- Job: the open pincer at the end of a toy crab's right claw. A child turns the claw by it.
- Datum: the elbow's centre; X toward the tips, Z out of the pincer's visible back, mm. The movable-looking finger lies toward −Y, the thumb toward +Y.
- Mates with the ABS knuckle's oval tenon, centred on y = 0, z = 3.6: 6.8 x 3.8 at x = 16.3, 6.6 x 3.6 at x = 19.2, then tapering to its end at x = 19.6. The wide axis lies along Y. The joint is permanent.
- The knuckle's end is an oval about 10.6 x 7.8 at x = 15.9, and slopes in to the tenon at 16.3.
- Load: the wrist turns against 10 mNm of friction.
- Stay within 55 of the elbow and 25 wide. Toothed edges, spurs and bumps like a crab's, but no sharp points.
- The side facing −Z is hidden in use.
- 100,000 a year.

Nothing has to open or grip, so palm, thumb and finger are one ABS moulding, fixed open. ABS also glues well to the tenon.

The palm is the problem: up to 14.6 mm wide and over 8 mm thick, it would sink and cool slowly if solid. A pocket from the hidden −Z side leaves roughly 1.5 mm under the visible back. Its end walls, at x = 21 and x = 29.6, would drag on the core if they stood straight, so each leans by 1°, about 0.1 mm, and the pocket narrows toward its roof. Solid fingers would be too thick: up to 5.4 mm, where ABS is commonly kept to 3.5 mm. They would sink, and cool far more slowly than the palm. So a groove runs from the pocket along the middle of each finger to x = 42.5; beyond that neither is over 3.5 mm thick, ridges included. The grooves are open toward −Z and 1.5 mm wide at the roof, with 1° of draft on each side and at the end, and leave roughly 2 to 3 mm under the back.

The mortise follows the tenon's taper with 0.07 mm all round for glue and 0.1 mm at its end. Its oval shape sets the pincer's angle and takes the wrist's 10 mNm by form, not by glue alone. The pocket starts 1.3 mm beyond it.

Each finger has five teeth, 1.9 mm apart, that end in 0.7 mm flats. The spurs end at 0.9 mm and the fingertips at about 1 mm, so nothing comes to a point. A 2.4 mm round opens the crotch between the fingers.

The model, in CadQuery:

```python
"""Pincer right."""

import math
import cadquery as cq

ELBOW_D = 11
PINCER_BOW = [(-8, 0), (1, 0), (6, 2.4), (12, 3.8), (19, 3.5), (26, 2.7), (33, 1.9), (40, 1), (50, -0.4)]  # along it, outward
PALM = [(16.3, -0.2, 5.3, 3.7), (18.4, -0.5, 6, 4), (22, -0.4, 6.7, 4.3), (27, -0.2, 7.3, 4.1), (30.4, -0.4, 7, 3.3), (32.8, -0.9, 5.2, 1.7)]
THUMB = [(27, -4, 2.6, 1.9), (32, -4.2, 3.2, 2.2), (37, -4.7, 2.6, 2), (41.5, -4.5, 1.8, 1.5), (45, -3.8, 1, 0.9), (46.8, -3.3, 0.5, 0.5)]
FINGER = [(28, 3.9, 2, 1.7), (32, 4.1, 2.7, 2.2), (37, 4.5, 2.3, 2), (42, 4.4, 1.7, 1.5), (46, 3.7, 1, 0.9), (47.8, 3.2, 0.5, 0.5)]
FINGER_COLLAR, FINGER_RIDGE = [(29.4, 4, 1.8, 1.6), (31.2, 4.1, 3.1, 2.7), (32.4, 4.1, 3.1, 2.6)], (0.7, 0.3)  # ridge: half width, height
CROTCH_AT, CROTCH_D = (32.8, 0.1), 2.4
TENON = [(PALM[0][0], 0, 3.4, 1.9), (19.2, 0, 3.3, 1.8), (19.6, 0, 2.6, 1.2)]
PALM_CORE = [(21, -0.4, 4.2, 2.5), (24, -0.3, 4.7, 2.7), (27, -0.2, 4.9, 2.5), (29.6, -0.4, 4.2, 1.7)]
FINGER_CORE_XS, FINGER_CORE_W, FINGER_BACK = (27, 32, 37, 41.5, 42.5), 1.5, 2  # the fingers' grooves: sections, width at the roof, what they leave under the back
CORE_DRAFT = 1
PINCER_TEETH, PINCER_TOOTH_X, PINCER_TOOTH_PITCH, PINCER_TOOTH_D = 5, 34.4, 1.9, 1.5
SPURS = [((26, -6.2), (28.8, -9.4)), ((27.6, 5.8), (29.4, 8.4))]  # root, tip
PALM_WARTS = [(28.6, 3.6), (29.4, 1), (29.6, -1.4)]
SPUR_D, WART_D = 2.4, 2.6


def between(rows, x):
    """The row of a table at x."""
    a, b = next(((a, b) for a, b in zip(rows, rows[1:]) if x <= b[0]), rows[-2:])
    return [p + (q - p) * (x - a[0]) / (b[0] - a[0]) for p, q in zip(a, b)]


def polar(r, angle):
    return r * math.cos(math.radians(angle)), r * math.sin(math.radians(angle))


def loop(points):
    """A smooth closed section through points."""
    return cq.Wire.assembleEdges([cq.Edge.makeSpline(points, periodic=True, parameters=list(range(len(points) + 1)))])


def oval(centre, across, up):
    """An elliptic section from two half axes, with its seam below."""
    return loop([cq.Vector(centre) + cq.Vector(across) * s - cq.Vector(up) * c for c, s in (polar(1, a) for a in range(0, 360, 30))])


def limb(rows):
    """A limb along X, lofted through rows of x, y, z, half width, half height."""
    return cq.Solid.makeLoft([oval((x, y, z), (0, w, 0), (0, 0, h)) for x, y, z, w, h in rows])


def ball(at, d):
    """A ball whose seam is turned away, downward."""
    return cq.Workplane(cq.Plane(at, xDir=(0, 0, -1), normal=(1, 0, 0))).sphere(d / 2)


def thorn(root, tip, root_d, tip_d):
    way = tip - root
    plane = cq.Plane(root, xDir=way.cross(way.cross(cq.Vector(0, 0, 1))), normal=way)
    return cq.Solid.makeCone(root_d / 2, tip_d / 2, way.Length).moved(plane.location)


def bow(x):
    return between(PINCER_BOW, x)[1]


def bowed(rows):
    return [(x, y, bow(x), w, h) for x, y, w, h in rows]


def tenon(play):
    """The sections of the oval tenon that a pincer is glued on."""
    return [oval((x, y, bow(PALM[0][0])), (0, w + play, 0), (0, 0, h + play)) for x, y, w, h in TENON]


def leaned(section, angle):
    """A section across X, tipped about the line where it crosses z = 0."""
    x = section.startPoint().x
    return section.rotate(cq.Vector(x, 0, 0), cq.Vector(x, 1, 0), angle)


def core(sections, ruled=False):
    """Room for a core that is pulled toward -Z. Its end walls lean by the draft, so that it narrows toward its roof."""
    first, *middle, last = sections
    return cq.Solid.makeLoft([leaned(first, CORE_DRAFT), *middle, leaned(last, -CORE_DRAFT)], ruled)


part = cq.Workplane(obj=limb(bowed(PALM)))
part = part.cut(cq.Workplane(origin=(*CROTCH_AT, 0)).cylinder(2 * ELBOW_D, CROTCH_D / 2))
for rows in (THUMB, FINGER, FINGER_COLLAR):
    part = part.union(limb(bowed(rows)))

for rows, way in ((THUMB, 1), (FINGER, -1)):
    first, *middle, last = rows[:-1]
    ridge = [(x, y, FINGER_RIDGE[0], h + FINGER_RIDGE[1]) for x, y, w, h in middle]
    ends = [(x, y, FINGER_RIDGE[0] / 2, h / 2) for x, y, w, h in (first, last)]
    part = part.union(limb(bowed([ends[0], *ridge, ends[1]])))
    xs = [PINCER_TOOTH_X + k * PINCER_TOOTH_PITCH for k in range(PINCER_TEETH)]
    for x, y, w, h in (between(rows, x) for x in xs):
        root = cq.Vector(x, y + way * (w - 0.7), bow(x))
        tip = cq.Vector(x, y + way * (w + 0.55), bow(x))
        part = part.union(thorn(root, tip, PINCER_TOOTH_D, 0.7))

for root, tip in SPURS:
    part = part.union(thorn(cq.Vector(*root, bow(root[0])), cq.Vector(*tip, bow(tip[0])), SPUR_D, 0.9))

for x, y in PALM_WARTS:
    _, middle, w, h = between(PALM, x)
    part = part.union(ball((x, y, bow(x) + h * math.sqrt(1 - ((y - middle) / w) ** 2) - 0.8), WART_D))

sections = []  # cored from the hidden side
for x, y, w, h in PALM_CORE:
    roof = [cq.Vector(x, y + w * c, bow(x) + h * s) for c, s in (polar(1, a) for a in range(10, 171, 20))]
    walls = [roof[-1], cq.Vector(x, y - w - 0.3, -6), cq.Vector(x, y + w + 0.3, -6), roof[0]]
    sections.append(cq.Wire.assembleEdges([cq.Edge.makeSpline(roof), *(cq.Edge.makeLine(a, b) for a, b in zip(walls, walls[1:]))]))
part = part.cut(core(sections))

for rows in (THUMB, FINGER):  # grooves that run from the pocket along the fingers
    sections = []
    for x, y, w, h in (between(rows, x) for x in FINGER_CORE_XS):
        roof, half = bow(x) + h - FINGER_BACK, FINGER_CORE_W / 2
        foot = half + (roof + 6) * math.tan(math.radians(CORE_DRAFT))
        corners = [(x, y - half, roof), (x, y - foot, -6), (x, y + foot, -6), (x, y + half, roof)]
        sections.append(cq.Wire.makePolygon([cq.Vector(p) for p in corners], close=True))
    part = part.cut(core(sections, ruled=True))

mouth_oval, deep_oval = tenon(0.07)[:2]
end_oval = deep_oval.translate(cq.Vector(TENON[2][0] - TENON[1][0] + 0.1, 0, 0))
part = part.cut(cq.Workplane(obj=cq.Solid.makeLoft([mouth_oval, deep_oval, end_oval], True)))  # mortise

result = part.mirror("XZ")
```
